If a wheel or axle of a crane's hoist carriage breaks, this part must catch the carriage on its rail. In normal running it touches nothing. Origin: the rail's centreline, at the level of its running face; x points outward, z up.

- Rail flange: edge at x = 41.3. Its stem's face is at x = 6.
- Carriage side: a flat vertical face at x = 83.5, from z = -164 down to z = -444.
- Gap over the running face: 8 to 14.
- Catching load: 55 kN upward on the part.
- A rib 20 thick and 60 deep will be fixed round the outside, on the centreline, to take the bending.
- Conductors hang above z = 150.
- 40 a year.

The shape is a hook: down the carriage's side, and in over the rail. One strip of S355, 100 x 12, laser cut and bent once, does it without a weld at the corner, where the load turns. The inside radius is 26, a little over twice the thickness.

The foot is 82 long overall. It ends at x = 13.5, 7.5 short of the stem, and covers 27.8 of the flange. Its underside stands 11 above the running face. The leg is 460 long and laps the carriage's face by 273, which leaves long edges for welding.

Alone, the strip would fail: 55,000 x 62 / 2,400 is about 1,420 MPa at the bend. With the rib the two act as a T. The moment is then 4.4 kN m, and the strip sees about 115 MPa, with some 160 at the rib's outer edge.

The model, in build123d:

```python
"""Safety lug. Reaches over a girder's flange, and catches the carrier if a wheel or axle breaks.

Drawn from its outer top corner, which is x = 95.5, z = 23 in the brief. Here x points in toward the rail's stem, y down and z along the rail.
"""

from build123d import *

SAFETY_W = 100
SAFETY_T = 12
SAFETY_R = 26
SAFETY_H = 460
SAFETY_LEG = 82


def outline(corners, plane=Plane.XY):
    """A face through corners (x, y), or (x, y, radius) where one is rounded."""
    area = sum(a[0] * b[1] - a[1] * b[0] for a, b in zip(corners, corners[1:] + corners[:1]))
    with BuildSketch(plane) as sketch:
        Polygon(*(c[:2] for c in (corners if area > 0 else corners[::-1])), align=None)
        for x, y, radius in (c for c in corners if len(c) == 3):
            fillet(sketch.vertices().sort_by_distance((x, y, 0))[0], radius)
    return sketch.sketch


leg = SAFETY_H
foot = SAFETY_LEG
width = SAFETY_W
thickness = SAFETY_T
inner = SAFETY_R

with BuildPart() as part:
    extrude(outline([(0, 0, inner + thickness), (foot, 0), (foot, thickness), (thickness, thickness, inner), (thickness, leg), (0, leg)]), width / 2, both=True)

result = part.part
```
